The problem here is fitting a gas spring by hand. Its free length is 265 ± 2 mm, but its place on the raised rack is only 262 mm long, and it pushes back with about 600 N. The installer has ordinary spanners.

Your part holds the spring's ball stud on a flat steel arm, 60 mm wide and 6 mm thick. The arm has two 6.6 mm holes, 40 mm apart across its width; the stud belongs midway between them. The stud has an M8 thread 7.5 mm long and a 13 mm hexagon, and its shoulder must stand 8 mm off the arm's face to line up with the spring's other end. In use the spring pushes up to 740 N, roughly along the arm. Quantity: 12,000 a year, for damp garages.

The plate itself becomes the fitting tool. Hung on one M6 screw, it swings and carries the stud away from the spring's other end, so the spring goes on unloaded. The stud is 20 mm from that screw, so 3 mm of reach takes about 9° of swing, and the longest spring about 15°. A spanner on the stud's hexagon turns the plate home against 606 N × 20 mm = 12 N m, an easy pull. Then the second screw goes in.

It is S235, 8 mm thick, which sets the stud's height and gives its 7.5 mm thread full depth. The M8 hole is tapped right through at the middle, with a 6.6 mm screw hole 20 mm to each side. The outline is 34 × 59 mm, within the arm's width, with 12 mm corners. I laser cut it, drill and tap it, tumble it and zinc plate it.

The model, in FreeCAD:

```python
"""Stud plate."""

import FreeCAD as App
import Part
from FreeCAD import Vector

PLATE = 6
BUSH_FLANGE = 1.6
PLAY = 0.8
STUD_D = 8
STUD_PLATE, STUD_PLATE_R, STUD_PLATE_T = (34, 59), 12, PLAY / 2 + BUSH_FLANGE + PLATE
SCREW_HOLE = 6.6
SCREW_PITCH = 40

width, length = STUD_PLATE
plate = Part.makeBox(width, length, STUD_PLATE_T, Vector(-width / 2, -length / 2, 0))
upright = [e for e in plate.Edges if e.BoundBox.ZLength > STUD_PLATE_T / 2]
plate = plate.makeFillet(STUD_PLATE_R, upright)

plate = plate.cut(Part.makeCylinder(STUD_D / 2, STUD_PLATE_T))
for y in (-SCREW_PITCH / 2, SCREW_PITCH / 2):
    plate = plate.cut(Part.makeCylinder(SCREW_HOLE / 2, STUD_PLATE_T, Vector(0, y, 0)))

result = plate
Part.show(result)
```
